A coil spring has to press on the end of a turning valve rotor through a 4 mm steel ball, and this part stands between spring and ball. Taking the ball's centre as zero and forward as positive, the rotor's face lies at -1.56 mm and the spring, 9.8 mm outside and 6.8 inside, begins at 0.74 mm. Both work in a 10.2 mm bore that ends at -2.16 mm in a wall with a 7.5 mm opening. The force is 70 N; the part follows the rotor by 0.8 mm as it wears, must not pass the opening, and must keep hold of the ball when the unit is taken out of the valve. Ovens reach 150 °C, and the yearly need is 2,000.

The plunger is a small flanged pin, turned from 303 stainless.

The flange is 10 mm across and 1.8 thick. It seats the spring, slides in the 10.2 mm bore and cannot pass the 7.5 mm opening. Its rear face lies 0.5 mm ahead of the rotor's, so only the ball touches the rotor. Behind it 1.1 mm is free, enough for the 0.8 mm of wear.

A 6.4 mm stem runs 3.4 mm into the spring and keeps it central, with 0.4 mm of play.

The ball sits in a pocket drilled at 3.8 mm and reamed to 3.96, 2.2 mm deep, since a drill alone can cut more than 0.04 mm wide. So 0.04 mm of press holds the ball when the unit is out. It rests on the drill's cone, which carries the 70 N, and stands out by 0.94 mm to reach the seat in the rotor.

The model, in build123d:

```python
"""Plunger.

Z runs forward from the flange's rear face; the ball's centre lies at z = 1.06.
Names that end in _X are places along the valve's axis, from the actuator's front face.
FLANGE_X and FLANGE_L belong to the flange that carries the valve, not to the plunger's own."""

from math import radians, sin, tan
from build123d import *

BREAK, LEAD_IN = 0.3, 0.5  # edge break, lead-in chamfer
FLANGE_X = 42.7
FLANGE_L = 9.6
VALVE_X = FLANGE_X + FLANGE_L
PORT_Z = 6.6
ROTOR_X = VALVE_X + PORT_Z
ROTOR_END = 7.4
BALL_SEAT_D = 2.6
BALL_SEAT_ANGLE = 120
BALL_D, PLUNGER_X, PLUNGER_D, PLUNGER_T, PLUNGER_STEM_D, PLUNGER_L = 4, 66.8, 10, 1.8, 6.4, 5.2
BALL_X = ROTOR_X + ROTOR_END + (BALL_D / 2) / sin(radians(BALL_SEAT_ANGLE / 2)) - (BALL_SEAT_D / 2) / tan(radians(BALL_SEAT_ANGLE / 2))


def half_section(outside, inside=()):
    """The section of a turned piece; both outlines run toward +Z."""
    inside = list(inside) or [(0, outside[0][1]), (0, outside[-1][1])]
    with BuildSketch(Plane.XZ) as section:
        with BuildLine():
            Polyline([(d / 2, z) for d, z in [*outside, *inside[::-1]]], close=True)
        make_face()
    return section.sketch


def barrel(d, z0, z1, edge=BREAK):
    """The outline of a cylinder with both edges chamfered; a negative edge makes it a bore."""
    return [(d - 2 * edge, z0), (d, z0 + abs(edge)), (d, z1 - abs(edge)), (d - 2 * edge, z1)]


def point_length(d, angle=118):
    return d / 2 / tan(radians(angle / 2))


BALL_POCKET_TIP = BALL_X - PLUNGER_X + BALL_D / 2 / sin(radians(118 / 2))
PLUNGER_OUTSIDE = [*barrel(PLUNGER_D, 0, PLUNGER_T, 0.2), (PLUNGER_STEM_D, PLUNGER_T), *barrel(PLUNGER_STEM_D, 0, PLUNGER_L, LEAD_IN)[2:]]
BALL_POCKET_D = BALL_D - 0.04  # the ball stays in the plunger when the preload comes out

pocket = [(BALL_POCKET_D, 0), (BALL_POCKET_D, BALL_POCKET_TIP - point_length(BALL_POCKET_D)), (0, BALL_POCKET_TIP), (0, PLUNGER_L)]
with BuildPart() as plunger:
    revolve(half_section(PLUNGER_OUTSIDE, pocket), Axis.Z)

result = plunger.part
```
